A spraying drone carries its electronics in a flat body; this is the lid. It keeps off sun, pesticide mist and rinsing water, and comes off for service. 2,000 a year.

Datum: the body's centre at the seam with the lower shell, x fore and aft, z up.
- Seam outline: flats 178 mm out at the six arms (30°, 90° and so on), 76 mm wide, but 72 mm at 90° and 270°. Between them are corners at (±186, 0) and (±62, ±150).
- The lower shell's lip stands 9 mm up inside, 2.2 mm in from the outline, leaning in 2°.
- Each arm has a rubber seal. The lid's half of its port is 44 mm wide at the seam and 21.5 mm high, narrowing by 4° a side.
- Screws of 2.2 mm enter the lip 5 mm above the seam, at y = ±38 on nose and tail and at about (±102, ±134).
- The radio inside reaches z = 39.

Outdoor colour and a closed, shaped skin at this volume point to injection-moulded ASA, which stands sunlight well. The wall is about 2 mm throughout, so it slips over the lip with 0.2 mm of play.

The tool opens straight up from the seam. The sides therefore lean in by 2°, and the ports are open notches, not holes, so they need no slides. The eight screw holes do lie across the draw; they are drilled in a jig afterwards, at 2.5 mm for the 2.2 mm screws.

A smooth roof this wide could drum in the rotors' wash. The roof is folded instead into two ribs on each side with steep flanks, and a channel with three low crests runs between them. The folds stiffen the skin without more thickness. The crown is 81 mm high, well over the radio. The outer rim is rounded by 2 mm and the creases inside by 1.2 mm.

CAD program (CadQuery, mm):

```python
"""Canopy."""

import math
import cadquery as cq

ARM_ANGLES = (30, 90, 150, 210, 270, 330)
SHUT_OFF = 4
SHELL_WALL = 2
PORT_R, PORT_HALF, PORT_NOTCH = 178, 38, 43
NOSE_X, WAIST = 186, (62, 150)
CANOPY_TIERS = [  # roof: (x, height, radius) of its arch on the centre line, and its fall to each side; flank: (x, half width) at FLANK_Z
    ((-5, 85, 510), 17, [(-200, 200), (200, 200)]),
    ((-5, 90, 510), 15, [(-200, 76), (3, 147), (200, 73)]),
    ((0, 90, 480), 11, [(-200, 66), (-14, 125), (40, 100), (200, 66)]),
]
FLANK_Z, FLANK_LEAN, RIM_ROUND, INSIDE_FILLET = 50, 40, 2, 1.2
SCOOP_ARCHES = [(0, (7, 76, 425)), (35, (4, 77, 440)), (70, (-1, 79, 465))]  # y, arch: the channel between the ribs dips to nose and tail
CREST_R, CREST_X, CREST_DEPTH = 345, 10, 14
CRESTS = [(0, 81, 30, 30), (57, 81, 30, 19), (-57, 81, 19, 30)]  # y, height, slope to each side
RIM_SCREW_Z = 5
RIM_END_Y = 38
RIM_HOLE = 2.5
Z = cq.Vector(0, 0, 1)


def tan(degrees):
    return math.tan(math.radians(degrees))


def cos(degrees):
    return math.cos(math.radians(degrees))


def polar(angle, radius, across=0):
    c, s = math.cos(math.radians(angle)), math.sin(math.radians(angle))
    return radius * c - across * s, radius * s + across * c


def both_sides(half):
    """An outline that is symmetric about its first axis."""
    return [*half, *((x, -y) for x, y in reversed(half) if y)]


def corners(points):
    """The corners of an anticlockwise outline, each with the inward normals of its two sides."""
    ring = [cq.Vector(*p) for p in points]
    normals = [Z.cross(b - a).normalized() for a, b in zip(ring[-1:] + ring, ring)]
    return list(zip(ring, normals, normals[1:] + normals[:1]))


def inset(points, by):
    """The same outline with every side moved inward."""
    moved = [p + (m + n) * (by / (1 + m.dot(n))) for p, m, n in corners(points)]
    return [(p.x, p.y) for p in moved]


def outline(points, radius=0):
    sketch = cq.Sketch().polygon([*points, points[0]])
    return sketch.vertices().fillet(radius) if radius else sketch


def facet(points):
    return cq.Face.makeFromWires(cq.Wire.makePolygon(points, close=True))


def enclosed(faces):
    return cq.Solid.makeSolid(cq.Shell.makeShell(faces))


def faceted(rows):
    """Flat facets through rows of (height, outline) whose sides are parallel."""
    rings = [[cq.Vector(x, y, z) for x, y in points] for z, points in rows]
    sides = [[low[k - 1], low[k], high[k], high[k - 1]] for low, high in zip(rings, rings[1:]) for k in range(len(low))]
    return enclosed([facet(points) for points in (rings[0], *sides, rings[-1])])


def drafted(points, height, lean, radius):
    """An outline with round corners, raised from the seam with a draft of lean degrees: the corners are cones."""
    ends, cones = [], []
    for p, m, n in corners(points):
        turn = math.copysign(1, m.cross(n).z)  # -1 at a hollow corner
        centre = p + (m + n) * (turn * radius / (1 + m.dot(n)))
        low, high = turn * radius, turn * radius - height * tan(lean)
        ends.append([(centre - m * r + Z * z, centre - n * r + Z * z) for z, r in ((0, low), (height, high))])
        start = -m if turn > 0 else n
        cone = cq.Solid.makeCone(abs(low), abs(high), height, centre, Z, math.degrees(m.getAngle(n)))
        cone = cone.rotate(centre, centre + Z, math.degrees(math.atan2(start.y, start.x)))
        cones += [face for face in cone.Faces() if face.geomType() == "CONE"]
    walls = []
    for last, this, cone in zip(ends[-1:] + ends, ends, cones):
        walls += [facet([last[0][1], this[0][0], this[1][0], last[1][1]]), cone]
    caps = []
    for z in (0, height):
        rim = [edge for wall in walls for edge in wall.Edges() if abs(edge.Center().z - z) < 1e-3]
        caps.append(cq.Face.makeFromWires(cq.Wire.assembleEdges(rim)).copy())
    return enclosed([*walls, *caps])


def arched(section, centre, start, sweep):
    """A section of (y, radius) revolved about the cross axis through a centre, from an angle off the vertical."""
    x, y, z = centre
    solid = cq.Workplane("YZ", origin=centre).placeSketch(section).revolve(sweep, (0, 0), (1, 0))
    return solid.rotate(centre, (x, y + 1, z), start)


def creases(body):
    """The edges at which two faces meet at an angle, each with its faces and whether it is hollow."""
    found = []
    for edge in body.Edges():
        faces = edge.ancestors(body, "Face").Faces()
        middle = edge.positionAt(0.5)
        a, b = faces[0].normalAt(middle), faces[-1].normalAt(middle)
        if a.dot(b) < 0.999:
            found.append((edge, faces, body.isInside(middle + (a - b).normalized() * 0.3)))
    return found


def on_flank(faces):
    return any(face.geomType() == "PLANE" and face.normalAt().z > 0.5 for face in faces)


def on_side(faces):
    return any(abs(face.normalAt().z) < 0.1 for face in faces)


SHELL_QUARTER = [(NOSE_X, 0), polar(30, PORT_R, -PORT_HALF), polar(30, PORT_R, PORT_HALF), WAIST, (PORT_HALF - 2, PORT_R)]
SHELL_PLAN = both_sides([*SHELL_QUARTER, *((-x, y) for x, y in reversed(SHELL_QUARTER))])
SHELL_DRAFT = 2


def wall_plane(side, share, sx, sy, z):
    """A place on the outside of the shell's wall, with its normal pointing out."""
    a, b = (cq.Vector(x * sx, y * sy) for x, y in SHELL_QUARTER[side:side + 2])
    out = (b - a).cross(Z).normalized() * (sx * sy)
    lean = tan(SHELL_DRAFT)
    return cq.Plane(a + (b - a) * share - out * (z * lean) + Z * z, Z.cross(out), out + Z * lean)


RIM_SCREWS = [wall_plane(side, share, sx, sy, RIM_SCREW_Z)
              for side, share in ((0, RIM_END_Y / SHELL_QUARTER[1][1]), (2, 0.45)) for sx in (-1, 1) for sy in (-1, 1)]


def port_side(z):
    """Half the width of an arm port at a height above or below the seam."""
    return PORT_NOTCH / 2 + 0.5 - z * tan(SHUT_OFF)


def port_notch():
    side = [(port_side(z), z) for z in (-12, PORT_NOTCH / 2)]
    return (
        cq.Workplane("YZ", origin=(PORT_R - 7, 0, 0))
        .polyline([*side, *((-y, z) for y, z in side[::-1])])
        .close()
        .extrude(9)
        .edges("|X")
        .fillet(2)
    )


def canopy_flanks(flank, wall):
    return faceted([(z, both_sides([(x, y - (z - FLANK_Z) * tan(FLANK_LEAN) - wall / cos(FLANK_LEAN)) for x, y in flank])) for z in (-5, 95)])


def canopy_tier(arch, fall, flank, wall):
    x, crown, radius = arch
    r = radius - wall / cos(fall)
    roof = [(0, r), (200, r - 200 * tan(fall)), (200, radius - 130), (-200, radius - 130), (-200, r - 200 * tan(fall))]
    return cq.Workplane(obj=canopy_flanks(flank, wall)).intersect(arched(outline(roof), (x, 0, crown - radius), -40, 80))


def scoop_section(y, x, crown, radius, wall):
    right, top, left = (polar(angle, radius - wall) for angle in (55, 90, 125))
    return (
        cq.Workplane("XZ", origin=(x, y, crown - radius))
        .moveTo(*right)
        .threePointArc(top, left)
        .lineTo(left[0], left[1] + 120)
        .lineTo(right[0], right[1] + 120)
        .close()
        .val()
    )


def canopy_body(wall=0):
    """The canopy's skin, or with a wall the room under it. The ribs stay crisp outside; every inside corner is rounded."""
    crests = cq.Workplane()
    for y, height, left, right in CRESTS:
        r = CREST_R - 1.1 * wall
        section = [(y - CREST_DEPTH / tan(left), r - CREST_DEPTH), (y, r), (y + CREST_DEPTH / tan(right), r - CREST_DEPTH)]
        crests = crests.union(arched(outline(section, wall / 2), (CREST_X, 0, height - CREST_R), -30, 62))
    crests = crests.intersect(cq.Workplane(obj=canopy_flanks(CANOPY_TIERS[-1][2], wall)))

    body = cq.Workplane()
    for tier in CANOPY_TIERS:
        body = body.union(canopy_tier(*tier, wall))
    arches = [*((-y, arch) for y, arch in SCOOP_ARCHES[:0:-1]), *SCOOP_ARCHES]
    scoop = cq.Solid.makeLoft([scoop_section(y, *arch, wall) for y, arch in arches])
    body = body.cut(cq.Workplane(obj=scoop)).union(crests)

    if not wall:
        body = body.intersect(cq.Workplane("XY").placeSketch(outline(inset(SHELL_PLAN, -4))).extrude(88))
        valleys = [edge for edge, faces, hollow in creases(body.val()) if hollow and on_flank(faces)]
        body = body.newObject(valleys).fillet(INSIDE_FILLET)

    body = body.intersect(cq.Workplane(obj=drafted(inset(SHELL_PLAN, wall), 88, SHELL_DRAFT, 7 - wall)))
    folds = creases(body.val())
    rim = [edge for edge, faces, _ in folds if on_side(faces) and edge.positionAt(0.5).z > 1]
    if wall:
        ridges = [edge for edge, faces, hollow in folds if not hollow and on_flank(faces) and not on_side(faces)]
        return body.newObject(rim + ridges).fillet(INSIDE_FILLET)
    return body.newObject(rim).fillet(RIM_ROUND)


drilled = True

outside, room = canopy_body(), canopy_body(SHELL_WALL)
canopy = outside.cut(room)
for angle in ARM_ANGLES:
    canopy = canopy.cut(port_notch().rotate((0, 0, 0), (0, 0, 1), angle))
if drilled:
    for place in RIM_SCREWS:
        canopy = canopy.cut(cq.Workplane(place).workplane(offset=1).circle(RIM_HOLE / 2).extrude(-5))

result = canopy
```
